Floor for the battery and power electronics in an aircraft's foam body. One per aircraft, 1,500 a year. x is across from the centre line, y forward; the top face is at z = 56.

Slots 3 mm high in both side walls take its edges. They reach x = ±61 at y = -56, ±60 at 20, ±55 at 100, ±43 at 165 and ±37 at 188.

The battery, 900 g and 66 wide, lies from y = 48 to 188 under two 20 mm straps at y = 75 and 145. A 3 mm upright stop behind it has two 14 mm tabs at x = ±17, y = 46. The front bulkhead, y = 188 to 191, has slots for 14 mm tabs at x = ±17. The rear bulkhead, y = -59 to -56, is open to x = ±46; another tray fills its middle 30. A circuit board stands on four M3 spacers at x = ±22, y = -46.5 and -13.5. A video transmitter and the camera mount's driver, each 30 × 30, are glued on at x = 19 and -19, y = 24. Pull-ups reach 4 g.

This is a flat plate with many slots, so I laser-cut it from 3 mm birch plywood. It needs no tool, glues well to foam and fits the wall slots as it is.

The outline follows the slot floors. Two tabs at the front and two at the rear lock it into the bulkheads, the rear pair leaving the middle free for the other tray.

At 4 g the battery weighs 35 N. Three windows of 42 × 32 mm under it save weight and leave 44 mm of plywood across the middle. With a span of 115 mm the moment is about 720 N·mm, and the stress 11 MPa, low for birch.

The strap slots are 24 × 3 mm and lie just outside the battery, so the straps pull straight down its sides. The stop's slots have 0.2 mm of play. Further openings under the electronics take out more weight. The spacer holes are 3.4 mm for M3 screws.

CAD program (CadQuery, mm):

```python
"""Battery tray. Its underside is at z = 0 here, which is z = 53 in the aircraft."""

import cadquery as cq

SIDES = (1, -1)  # right, left
CORNERS = ((1, 1), (-1, 1), (-1, -1), (1, -1))
PLY = 3
HULL = [
    (-850, 7, 59, 78, 2.3, 66),
    (-800, 14, 47, 86, 2.3, 60),
    (-720, 22, 40, 95, 2.4, 58),
    (-650, 28, 36, 103, 2.4, 63),
    (-585, 33, 33, 111, 2.5, 68),
    (-480, 44, 27, 124, 2.5, 74),
    (-400, 55, 23, 137, 2.6, 80),
    (-320, 65, 19, 155, 2.6, 87),
    (-240, 70, 17, 165, 2.6, 91),
    (-120, 72, 16, 168, 2.6, 92),
    (20, 71, 17, 166, 2.6, 92),
    (100, 67, 22, 159, 2.5, 91),
    (165, 59, 30, 149, 2.3, 90),
    (205, 52, 37, 140, 2.1, 89),
    (228, 46, 42, 134, 2, 88),
]
TRAY_Z, TRAY_INSET = 56, 5
BULKHEADS_Y = (-59, -153.5)
WINDOW_W = 92
AVIONICS_TAB = 30
BATTERY_SIZE, BATTERY_Y, BATTERY_PLAY = (66, 140, 44), 188, 0.5
STOP_Y = BATTERY_Y - BATTERY_SIZE[1] - BATTERY_PLAY
TAB_X, TAB_W, TAB_PLAY = 17, 14, 0.2  # tabs of the battery's stop and of its tray's front edge
STRAPS_Y = (75, 145)
STRAP_W = 20
STRAP_SLOT = 3
BOARD_Y = -23
BOARD_HOLES = [(a * 22, -7 + b * 16.5) for a, b in CORNERS]  # M3
VIDEO = (19, 24, (30, 30, 13))
MOUNT_DRIVER = (-19, 24, (30, 30, 8))


def row_at(rows, place):
    """A table's row between two of its rows."""
    a, b = next(((a, b) for a, b in zip(rows, rows[1:]) if place <= b[0]), rows[-2:])
    return tuple(u + (v - u) * (place - a[0]) / (b[0] - a[0]) for u, v in zip(a, b))


def half_width(y, z, inset=0):
    _, half, low, high, n, mid = row_at(HULL, y)
    return (half - inset) * (1 - (abs(z - mid) / ((high - mid if z > mid else mid - low) - inset)) ** n) ** (1 / n)


def tray_outline(places, z):
    """Corners of a tray that is let into both walls."""
    right = [(round(half_width(y, z, TRAY_INSET)), y) for y in places]
    return right + [(-x, y) for x, y in right[::-1]]


BATTERY_TRAY_STATIONS = (BULKHEADS_Y[0] + PLY, 20, 100, 165, BATTERY_Y)


def tabs(y, grow=0):
    """A pair of tabs, or their slots."""
    return (
        cq.Workplane("XY")
        .pushPoints([(s * TAB_X, y) for s in SIDES])
        .rect(TAB_W + grow, PLY + grow)
        .extrude(PLY)
    )


def windows(places, width, length):
    """Cutters for windows with rounded corners."""
    return cq.Workplane("XY").pushPoints(places).rect(width, length).extrude(PLY).edges("|Z").fillet(8)


rear_tabs = (
    cq.Workplane("XY")
    .pushPoints([(s * (WINDOW_W + AVIONICS_TAB) / 4, BULKHEADS_Y[0] + PLY / 2) for s in SIDES])
    .rect((WINDOW_W - AVIONICS_TAB) / 2 - 0.4, PLY)
    .extrude(PLY)
)

tray = (
    cq.Workplane("XY")
    .polyline(tray_outline(BATTERY_TRAY_STATIONS, TRAY_Z - PLY))
    .close()
    .extrude(PLY)
    .union(rear_tabs)
    .union(tabs(BATTERY_Y + PLY / 2))
    .cut(tabs(STOP_Y - PLY / 2 - TAB_PLAY / 2, TAB_PLAY))
)

tray = (
    tray.pushPoints([(s * (BATTERY_SIZE[0] + STRAP_SLOT) / 2, y) for s in SIDES for y in STRAPS_Y])
    .slot2D(STRAP_W + 4, STRAP_SLOT, 90)
    .cutBlind(PLY)
    .pushPoints([(x, y + BOARD_Y) for x, y in BOARD_HOLES])
    .circle(1.7)
    .cutBlind(PLY)
    .pushPoints([VIDEO[:2], MOUNT_DRIVER[:2]])
    .circle(10)
    .cutBlind(PLY)
)

battery_middle = BATTERY_Y - BATTERY_SIZE[1] / 2
tray = (
    tray.cut(windows([(0, battery_middle + d) for d in (-42, 0, 42)], 42, 32))
    .cut(windows([(0, -24)], 28, 44))
    .cut(windows([(-39, -24), (39, -24)], 18, 44))
)

result = tray
```
